- Fixes the top of a landing leg to the underside of a quadcopter's flat bottom plate.
- Datum: the point where the leg's axis meets the plate; +x outboard, along the plate.
- Leg: carbon tube, 16 mm outside, 0 to 0.1 under size, leaning outward 24 degrees from vertical. Its mitred top stands on the plate and passes the push along the leg.
- Plate: M2.5 threads at (−6, ±14) and (10, ±14); the plate's edge is at x = 14.9.
- In a hard landing 21 N acts upward on the skid, 78 mm outboard of the datum.
- A broken leg must come out without removing this part.
- Works in grass and dust, 0 to 35 °C.
- Yearly need: 2,000.

The landing tries to lever the socket off the plate round its outboard edge: 21 N × 63 mm = 1,323 N mm. With the inboard screws 20.9 mm from that edge, each pulls about 32 N, well within an M2.5.

The slanted bore, flange and clamp lugs would take several set-ups to mill, so at 2,000 a year I mould it in glass-filled nylon. The tool opens along the leg's axis. The bore is cored small with draft, then drilled to a parallel 16 mm so that it grips along its length; the screw holes are drilled too.

The flange is 3 mm thick and about 34 wide. The sleeve reaches 24 mm down the leg, with a wall of 2.2 to 2.7 mm. A slit runs up its outboard side from the lower end to 11 mm below the datum. One M2.5 screw through the lugs closes it, takes up the tube's tolerance, and lets the leg out when slackened.

The part in CadQuery (millimetres):

```python
"""Leg socket."""

import math
import cadquery as cq

HOLE_M25 = 2.7
ARM_D = 16
DRAFT = 1
SPLAY = 24
SOCKET_L, SOCKET_W, SOCKET_WALL, SOCKET_FLANGE, SOCKET_SLIT, SOCKET_SLIT_END = 24, 34.6, 2.4, 3, 1.6, -11
SOCKET_HOLES = [(x, y) for x in (-6, 10) for y in (-14, 14)]
PINCH_X, PINCH_Z, PINCH_W = 12.8, -19.5, 8


def turned(*outline):
    """A solid of revolution from its (radius, height) corners."""
    return cq.Workplane("XZ").polyline(outline).close().revolve(360, (0, 0, 0), (0, 1, 0))


def drafted(length, width, radius, top, depth, taper):
    """A rounded block that narrows downwards from its top centre."""
    outline = cq.Sketch().rect(length, width).vertices().fillet(radius)
    plane = cq.Plane(origin=top, xDir=(1, 0, 0), normal=(0, 0, -1))
    return cq.Workplane(plane).placeSketch(outline).extrude(depth, taper=taper)


SOCKET_FACE = cq.Plane(origin=(0, 0, 0), xDir=(math.cos(math.radians(SPLAY)), 0, -math.sin(math.radians(SPLAY))),
                       normal=(math.sin(math.radians(SPLAY)), 0, math.cos(math.radians(SPLAY))))  # lies on the bottom plate; the leg runs along -z


def socket_blank():
    """As moulded; the seat of the leg is drilled out afterwards, so that it grips without draft."""
    r = ARM_D / 2
    below_flange = cq.Workplane(SOCKET_FACE).workplane(offset=-SOCKET_FLANGE).rect(100, 100).extrude(-50)
    above_face = cq.Workplane(SOCKET_FACE).rect(100, 100).extrude(50)
    slit = (
        cq.Workplane("YZ")
        .polyline([(-SOCKET_SLIT / 2 - 0.2, -SOCKET_L - 1), (SOCKET_SLIT / 2 + 0.2, -SOCKET_L - 1),
                   (SOCKET_SLIT / 2, SOCKET_SLIT_END), (-SOCKET_SLIT / 2, SOCKET_SLIT_END)])
        .close()
        .extrude(20)
    )
    return (
        drafted(25.5, SOCKET_W, 3, (1, 0, 8), 22, DRAFT)
        .cut(below_flange)
        .union(turned((0, -SOCKET_L), (r + SOCKET_WALL - 0.2, -SOCKET_L), (r + SOCKET_WALL + 0.3, 8), (0, 8)))
        .union(drafted(10.6, PINCH_W + 0.6, 1, (PINCH_X - 2, 0, 10), SOCKET_L + 10, DRAFT * 0.6))  # lugs for the pinch screw
        .cut(above_face)
        .cut(turned((0, -SOCKET_L - 1), (r + 1, -SOCKET_L - 1), (r - 0.4, 1 - SOCKET_L), (r - 1.2, 9), (0, 9)))
        .cut(slit)
    )


seat = cq.Workplane("XY").circle(ARM_D / 2).extrude(1.5 * SOCKET_L, both=True)
screw_holes = (
    cq.Workplane(SOCKET_FACE)
    .pushPoints(SOCKET_HOLES)
    .circle(HOLE_M25 / 2)
    .extrude(2 * SOCKET_FLANGE, both=True)
)
pinch_hole = (
    cq.Workplane("XZ")
    .center(PINCH_X, PINCH_Z)
    .circle(HOLE_M25 / 2)
    .extrude(PINCH_W, both=True)
)

result = socket_blank().cut(seat).cut(screw_holes).cut(pinch_hole)
```
